This plate hangs a load lock, under 60 kg complete, on a process tool's 450 mm module interface; 12 are needed a year, and they see a 100 °C bake. With heights from the slot's middle, the interface face is 625 x 182 with its lower edge at -125, two 10 mm pins stand 550 apart at -71, and M6 bolts lie in rows of eleven at +50 and -67, pitched 58.5, with four more 299 to either side at +23.5 and -26.5. The chamber's nose, 520 x 84 and centred on the slot, comes through from behind until it is flush with the tool's seal face, where it carries its own seal; its walls are 17 thick above and below the slot, its shoulder stands 20 behind the face, and air on the 499 x 69 seal loads the joint with 3.5 kN.

Since the nose seals itself against the tool, this flange only has to locate and clamp it. It is milled from bare 6061-T6, 20 thick to meet the chamber's shoulder.

The window leaves the nose 0.12 at each end and 0.08 above, so it enters freely and lies on the sill. Above it only a bar 15 high remains. Six M6 go down through that bar and six come up from the lower edge, in counterbores 52.5 deep that let 40 mm screws reach the nose. At 8 kN each and friction 0.15 they hold 12 x 8 x 0.15 = 14 kN, against 3.5. Their pitch of 88.5 keeps the upper counterbores at least 3.7 from the mounting holes. One more screw at each end centres the nose.

One pin has a round hole, the other a slot 12.5 long. Heated by 80 °C, the flange grows 550 x 23e-6 x 80 = 1.0 between the pins, and the slot gives 1.25 either way.

CAD program (CadQuery, mm):

```python
"""Front flange."""

import cadquery as cq

SLOT_Z = 125
CLEAR = {2: 2.4, 3: 3.4, 4: 4.5, 5: 5.5, 6: 6.6, 8: 9}
COUNTERBORE = {3: 6, 4: 7.5, 5: 9.5, 6: 11}
EDGE = 0.5
FLANGE_W, FLANGE_H, FLANGE_T = 625, 182, 20
FLANGE_CORNER = 10
FLANGE_TOP = FLANGE_H - SLOT_Z
BOLT_D, BOLT_PITCH, BOLT_COUNT = 7, 58.5, 11
BOLT_ROWS = (-67, 50)
END_BOLT_X = 299
END_BOLT_ROWS = (-26.5, 23.5)
PIN_X, PIN_Z = 275, -71  # pin hole and slot of the 450 mm module interface
PIN_D, PIN_SLOT, PIN_DEPTH = 10, 12.5, 10
NOSE_W = 520
NOSE_H = 84
FLANGE_WINDOW_R = 5.5
END_PLAY, ROOF_PLAY = 0.12, 0.08  # the nose lies on the window's sill, and the slim bar above it is drawn down onto it
NOSE_SCREW_Y, NOSE_SCREW_PITCH = 11, 88.5
TOP_SCREW_L, END_SCREW_L, SILL_SCREW_L = 18, 50, 40
NOSE_SCREW_GRIP = 9.5
TOP_WALL, BOTTOM_WALL = FLANGE_TOP - NOSE_H / 2, SLOT_Z - NOSE_H / 2
FLANGE_END = (FLANGE_W - NOSE_W) / 2
SIDES = (-1, 1)


def row(pitch, count):
    return [pitch * (k - (count - 1) / 2) for k in range(count)]


FLANGE_BOLTS = [*[(x, z) for z in BOLT_ROWS for x in row(BOLT_PITCH, BOLT_COUNT)], *[(s * END_BOLT_X, z) for s in SIDES for z in END_BOLT_ROWS]]
NOSE_SCREWS = [(x, 0) for x in row(NOSE_SCREW_PITCH, 6)]
TOP_SEAT = cq.Plane((0, NOSE_SCREW_Y, FLANGE_TOP), (1, 0, 0), (0, 0, 1))
SILL_SEAT = cq.Plane((0, NOSE_SCREW_Y, -SLOT_Z), (1, 0, 0), (0, 0, -1))
END_SEATS = [cq.Plane((s * FLANGE_W / 2, NOSE_SCREW_Y, 0), (0, 1, 0), (s, 0, 0)) for s in SIDES]
TOP_ROW = (TOP_SEAT, NOSE_SCREWS, TOP_WALL, TOP_SCREW_L)
END_ROWS = [(seat, [(0, 0)], FLANGE_END, END_SCREW_L) for seat in END_SEATS]
SILL_ROW = (SILL_SEAT, NOSE_SCREWS, BOTTOM_WALL, SILL_SCREW_L)

window = (
    cq.Workplane("XZ")
    .center(0, ROOF_PLAY / 2)
    .rect(NOSE_W + 2 * END_PLAY, NOSE_H + ROOF_PLAY)
    .extrude(-FLANGE_T)
    .edges("|Y")
    .fillet(FLANGE_WINDOW_R)
)

flange = (
    cq.Workplane("XZ")
    .center(0, FLANGE_H / 2 - SLOT_Z)
    .rect(FLANGE_W, FLANGE_H)
    .extrude(-FLANGE_T)
    .edges("|Y")
    .chamfer(FLANGE_CORNER)
    .cut(window)
    .faces("<Y")
    .edges()
    .chamfer(EDGE)
)

flange = flange.copyWorkplane(cq.Workplane("XZ")).pushPoints(FLANGE_BOLTS).hole(BOLT_D, FLANGE_T)
flange = flange.copyWorkplane(cq.Workplane("XZ")).pushPoints([(-PIN_X, PIN_Z)]).hole(PIN_D, PIN_DEPTH)

# The second pin lies in a slot, which lets the flange grow when warm
pin_slot = cq.Workplane("XZ").center(PIN_X, PIN_Z).slot2D(PIN_SLOT, PIN_D).extrude(-PIN_DEPTH)
flange = flange.cut(pin_slot)

# The sill's screws go in from the lower edge
for seat, places, wall, length in (TOP_ROW, *END_ROWS, SILL_ROW):
    flange = (
        flange.copyWorkplane(cq.Workplane(seat))
        .pushPoints(places)
        .cboreHole(CLEAR[6], COUNTERBORE[6], wall - length + NOSE_SCREW_GRIP, wall)
    )

result = flange
```
